Four times in each welder, or 100 a year, a reel has to hold 70 m of steel tape, 12 mm wide and 0.1 mm thick, and be changed by hand with the tape on it. It slides on a 12 mm axle against a drum and is clamped by a knurled nut at a width of 20 mm; a 6 mm pin 15 mm off the axis reaches 8 mm into it and turns it with up to 10 N m, and the next reel's axis is 138 mm away. The tape breaks at about 420 N, and a light sensor facing the side, 62.5 mm off the axis, must notice every 7 mm of tape drawn.

Two limits fix the hub. With 10 N m, a hub under 48 mm would pull the tape with more than its 420 N. A hub of 100 mm would grow a full coil to 138 mm, and flanges round it would hit the next reel. At 70 mm the pull is 286 N and the coil 118 mm, so flanges of 134 mm contain it and clear the neighbour by 4 mm.

Sixty holes of 3.5 mm lie outside the coil, on the sensor's radius. One passes for every 3.7 to 6.2 mm of tape, so each 7 mm step shows. Six larger openings let the operator see how much is left, and a slot in the hub takes the tape's folded end.

The pin presses with 667 / (6 × 8) = 14 MPa, which PA12 bears. Printing from powder makes the groove between the 3 mm flanges and all the holes in one piece, without a mould.

CAD program (FreeCAD, mm):

```python
"""Reel. All four are alike and come off by a knurled nut, so a full one is exchanged with its tape on it."""

import math
import FreeCAD as App
import Part
from FreeCAD import Vector

REEL_D, REEL_HUB, REEL_W, REEL_WALL, REEL_AXLE, DRIVE_PIN_R, DRIVE_PIN_D = 134, 70, 20, 3, 12, 15, 6
COUNTING_R = 62.5
COUNTING_HOLES = 60
UP = Vector(0, 0, 1)


def polar(radius, angle):
    return radius * math.cos(math.radians(angle)), radius * math.sin(math.radians(angle))


def bolt_circle(diameter, count, start=0):
    return [polar(diameter / 2, start + 360 * k / count) for k in range(count)]


def through(spots, diameter):
    """Cylinders that pass through the whole width of the reel."""
    return [Part.makeCylinder(diameter / 2, REEL_W + 2, Vector(x, y, -REEL_W / 2 - 1)) for x, y in spots]


inner_z = REEL_W / 2 - REEL_WALL

# flanges, chamfered on the rim towards the tape
flange = Part.makeCylinder(REEL_D / 2, REEL_WALL, Vector(0, 0, -REEL_W / 2))
rim = [e for e in flange.Edges if abs(e.CenterOfMass.z + inner_z) < 1e-4]
lower = flange.makeChamfer(1, rim)
upper = lower.mirror(Vector(0, 0, 0), UP)

hub = Part.makeCylinder(REEL_HUB / 2, 2 * inner_z, Vector(0, 0, -inner_z))
slot = Part.makeBox(24, 1.2, 2 * inner_z, Vector(-REEL_HUB / 2 - 12, -0.6, -inner_z))
hub = hub.cut(slot)  # takes the tape's folded end

reel = hub.multiFuse([lower, upper])

holes = through([(0, 0)], REEL_AXLE + 0.2)
holes += through(bolt_circle(94, 6, 30), 20)
holes += through(bolt_circle(2 * COUNTING_R, COUNTING_HOLES), 3.5)
holes += through([(DRIVE_PIN_R, 0)], DRIVE_PIN_D + 0.5)

result = reel.cut(holes)
Part.show(result)
```
